The pumping unit of a vacuum pump is bolted to a bracket inside an oil-filled case. This gasket lies between them and keeps the oil out of the dry coupling room inside the bracket.
- Datum: the shaft's axis. A 45 mm nose on the unit passes through a close bore in the bracket.
- Four M6 bolts at (±34, +32) and (±25, −34) mm come through the bracket from the dry side, so oil could also escape along them. Each pulls with about 9 kN.
- The unit's face is 92 mm wide: a half circle of 46 mm radius about a point 5 mm below the axis, with straight sides up to +48 mm.
- The unit hangs 173 mm out from this joint and must stay in line with the motor.
- Mineral oil, estimated at up to 80 °C.
- Make 3,000 a year.

Alignment rules out rubber here. The unit hangs from this joint, and a soft layer would let it droop. Aramid paper 0.5 mm thick hardly gives and withstands hot oil, but it seals only if it is pressed hard.

The area therefore has to be small. I cut a star: a ring round the nose with an arm to each bolt. It covers about 2,050 mm², so the bolts press it with 4 × 9,000 / 2,050 = 18 MPa. A gasket over the whole face would have about three times the area and a third of the pressure.

There are five leak paths, the nose and four bolt holes, and the star surrounds each of them. The ring is at least about 4 mm wide. The arms are 13 mm wide, which leaves 3.2 mm beside each 6.6 mm hole. The centre hole is 45.5 mm, so the paper slips over the nose without catching. Rounded corners suit a steel-rule die.

The model, in FreeCAD:

```python
"""Pump gasket."""

import FreeCAD as App
import Part
from FreeCAD import Vector
from math import hypot, sin, tan

PAPER, PAPER_ARM, PAPER_ROOT = 0.5, 13, 33  # the fibre gasket under the pumping unit is a narrow star, so that four bolts seat it
CLEAR = {3: 3.4, 4: 4.5, 5: 5.5, 6: 6.6}
PUMP_BOLTS = [(-34, 32), (34, 32), (25, -34), (-25, -34)]
NOSE_D = 45


def rod(d, z0, z1, at=(0, 0)):
    return Part.makeCylinder(d / 2, z1 - z0, Vector(at[0], at[1], z0))


def rounded(corners):
    """An outline of corners (x, y, radius)."""
    points = [Vector(x, y, 0) for x, y, r in corners]
    arcs = []
    for i, (x, y, r) in enumerate(corners):
        corner = points[i]
        back = (points[i - 1] - corner).normalize()
        ahead = (points[(i + 1) % len(points)] - corner).normalize()
        half_angle = back.getAngle(ahead) / 2
        setback = r / tan(half_angle)
        middle = (back + ahead).normalize() * (r / sin(half_angle) - r)
        arcs.append((corner + back * setback, corner + middle, corner + ahead * setback))
    edges = []
    for i, (start, middle, end) in enumerate(arcs):
        edges.append(Part.LineSegment(arcs[i - 1][2], start).toShape())
        edges.append(Part.Arc(start, middle, end).toShape())
    return Part.Face(Part.Wire(edges))


def pump_gasket_outline():
    corners, half = [], PAPER_ARM / 2
    for u, v in reversed(PUMP_BOLTS):
        reach = hypot(u, v)
        arm = [(PAPER_ROOT, -half, 3), (reach + half + 0.5, -half, 6), (reach + half + 0.5, half, 6), (PAPER_ROOT, half, 3)]
        corners += [((a * u - b * v) / reach, (a * v + b * u) / reach, r) for a, b, r in arm]
    return corners


gasket = rounded(pump_gasket_outline()).extrude(Vector(0, 0, PAPER))
gasket = gasket.cut(rod(NOSE_D + 0.5, 0, PAPER))
for bolt in PUMP_BOLTS:
    gasket = gasket.cut(rod(CLEAR[6], 0, PAPER, bolt))

result = gasket
Part.show(result)
```
